Close the back and rear underside of a robot's turning body, between its two side shells. Datum: slewing axis x = 0, rearward positive; floor y = 0; mid-plane z = 0.

- Shells: inner edges at z = ±68. Their outer line passes x = 329 at y = 199, 373 from y = 336 to 486, 366 at 629 and 353 at 757. Each has an M6 thread from below at x = 250, z = ±119, y = 198.
- Two frame plates, 16 mm thick, centred on z = ±98: M6 threads from below at x = 275, y = 198, and in their rear edges at (325, 708). Those edges run straight from (340, 480) to (322, 755).
- The turntable is 386 mm across, with its top at y = 195.
- A pleated slot cover needs a level landing at y = 735, 18 mm deep.

Overspray is wiped off with solvent, by hand. One per robot, 150 a year.

One strip of 3 mm S235 can follow the shells' line, close the underside and carry the slot cover. It is laser-cut, bent five times with a 3 mm inner radius, and powder-coated.

The strip is 135 mm wide, 0.5 mm clear of each shell. It stands at x = 372.5, close to the shells' line, and leans in to x = 356 at the top. There it turns inward as a level ledge at y = 735 for the slot cover, then drops 36 mm along the frame's sloping edges. Two ears, 212 mm across in all, reach the threads there.

The sole widens to 258 mm to take in the shells' screws. It is cut to a radius of 194 mm, 1 mm outside the turntable's rim. All six screws use 6.6 mm holes. Cut edges are broken by 0.3 mm, because hands wipe along them and powder thins on sharp corners.

With powder under every screw head, nothing would surely earth the panel, and wiping could charge the steel until it sparks into solvent vapour. So the ear at z = 98 is masked before coating: a bare ring, 12 mm across, round its hole on the outside takes the 10 mm screw head. That screw goes in without thread lock, and the frame's designer is asked to keep its M6 thread in the earthed frame free of paint.

The part in FreeCAD (millimetres):

```python
"""Rear panel."""

import math
import FreeCAD as App
import Part
from FreeCAD import Vector

SHEET_BREAK = 0.3
CLEAR = {3: 3.4, 4: 4.5, 5: 5.5, 6: 6.6, 8: 9, 10: 11, 12: 13.5, 16: 18}
DRUM_H = 146
LID_T = 20
LID_TOP = DRUM_H + LID_T
TABLE_D, TABLE_T, TABLE_Z, SEAT_SUNK = 386, 25, LID_TOP + 5, 1  # the reducers' seats are cut so deep after welding
TABLE_TOP = TABLE_Z - SEAT_SUNK + TABLE_T
CHEEK_IN, CHEEK_T, CHEEK_FOOT = 90, 16, 128
CHEEK_OUT = CHEEK_IN + CHEEK_T
PANEL_T = 3
CHEEK_SOLE = TABLE_TOP + PANEL_T
CHEEK_OUTLINE = [(300, CHEEK_SOLE), (340, 335), (340, 480), (322, 755), (296, 803), (250, 828), (180, 836), (108, 819), (16, 775), (-110, 681), (-275, 537),
                 (-275, 260), (-250, CHEEK_SOLE)]
HEM_SCREWS_X = (-228, 250)
PANEL_SCREWS_X = (-242, 275)
BAND = [(-354, 486), (-250, 582), (-122, 695), (4, 793), (103, 839), (181, 853), (256, 843), (312, 810), (338, 757), (351, 629), (358, 486)]
SLOT_HALF = 68
SHELL_EDGE = 14
WAIST = 338
HEM_HALF = 119
HEM_X = (-250, 312)
REAR_SLOT_END = 735


def through(d, place, way):
    """A drill through the sheet, from a place on its face."""
    return Part.makeCylinder(d / 2, PANEL_T + 2, place - way, way)


def bent(points, radius):
    """The edges along a path, with its corners rounded."""
    edges, start = [], points[0]
    for before, corner, after in zip(points, points[1:], points[2:]):
        a, b = (before - corner).normalize(), (after - corner).normalize()
        half = a.getAngle(b) / 2
        reach = radius / math.tan(half)
        middle = corner + (a + b).normalize() * (radius / math.sin(half) - radius)
        edges.append(Part.LineSegment(start, corner + a * reach).toShape())
        edges.append(Part.Arc(corner + a * reach, middle, corner + b * reach).toShape())
        start = corner + b * reach
    return edges + [Part.LineSegment(start, points[-1]).toShape()]


TAIL_X = BAND[-1][0] + SHELL_EDGE + 0.5
PANEL_HALF, SOLE_HALF, SOLE_SHORT, PANEL_BEND, EAR_DROP, EAR = SLOT_HALF - 0.5, HEM_HALF + 10, 6, 3, 36, 18


def ear_leg(upper, lower, level):
    """The leg that lies on an edge of the cheeks, from a level down"""
    way = (Vector(*lower) - Vector(*upper)).normalize()
    start = Vector(*upper) + way * ((level - upper[1]) / way.y)
    return [(p.x, p.y) for p in (start, start + way * EAR_DROP)]


REAR_PANEL = [(CHEEK_FOOT + 6, TABLE_TOP), (HEM_X[1] + 14, TABLE_TOP), (TAIL_X, WAIST - 2), (TAIL_X, 560), (356, REAR_SLOT_END),
              *ear_leg(*CHEEK_OUTLINE[3:1:-1], REAR_SLOT_END)]
CHEEK_MIDDLES = (-CHEEK_IN - CHEEK_T / 2, CHEEK_IN + CHEEK_T / 2)
PANEL_HOLES = [[(x, z) for z in CHEEK_MIDDLES] for x in PANEL_SCREWS_X]
HEM_HOLES = [[(x, z) for z in (HEM_HALF, -HEM_HALF)] for x in HEM_SCREWS_X]

path = [Vector(x, y, 0) for x, y in REAR_PANEL]
inward = -1
screws = PANEL_HOLES[1] + HEM_HOLES[1]

# The bent strip
ways = [(b - a).normalize() for a, b in zip(path, path[1:])]
normals = [Vector(way.y, -way.x, 0) * inward for way in ways]
inner = [p + (a + b) * (PANEL_T / (1 + a.dot(b))) for p, a, b in zip(path, normals[:1] + normals, normals + normals[-1:])]
section = Part.Wire(bent(path, PANEL_BEND + PANEL_T)
                    + [Part.LineSegment(path[-1], inner[-1]).toShape()]
                    + bent(inner[::-1], PANEL_BEND)
                    + [Part.LineSegment(inner[0], path[0]).toShape()])
section.translate(Vector(0, 0, -PANEL_HALF))
strip = Part.Face(section).extrude(Vector(0, 0, 2 * PANEL_HALF))

# The sole on the table
sole = Part.makeBox(path[1].x - path[0].x - SOLE_SHORT, PANEL_T, 2 * SOLE_HALF, Vector(path[0].x, TABLE_TOP, -SOLE_HALF))

# The ears on the cheeks
way, outward = ways[-1], normals[-1]
low, high = path[-1], path[-1] - way * EAR
ear = Part.makePolygon([low, high, high + outward * PANEL_T, low + outward * PANEL_T, low])
ear.translate(Vector(0, 0, -CHEEK_OUT))
ears = Part.Face(ear).extrude(Vector(0, 0, 2 * CHEEK_OUT))

sheet = strip.fuse([sole, ears]).removeSplitter()

# The round cut-out; its seam is turned away from the panel
up = Vector(0, 1, 0)
table = through(TABLE_D + 2, Vector(0, TABLE_TOP, 0), up)
table.rotate(Vector(0, 0, 0), up, 180)
sheet = sheet.cut(table).removeSplitter()

edges = [e for e in sheet.Edges if round(e.Length, 2) not in (PANEL_T, 2 * PANEL_HALF)]  # all but the corners and the bend lines
sheet = sheet.makeChamfer(SHEET_BREAK, edges)

# The ear hole at z = 98 keeps a bare ring of 12 on its outside, masked from the powder: its screw earths the panel
drills = [through(CLEAR[6], path[-1] - way * (EAR / 2) + Vector(0, 0, z), outward) for z in CHEEK_MIDDLES]
drills += [through(CLEAR[6], Vector(x, TABLE_TOP, z), up) for x, z in screws]
sheet = sheet.cut(drills)

result = sheet
Part.show(result)
```
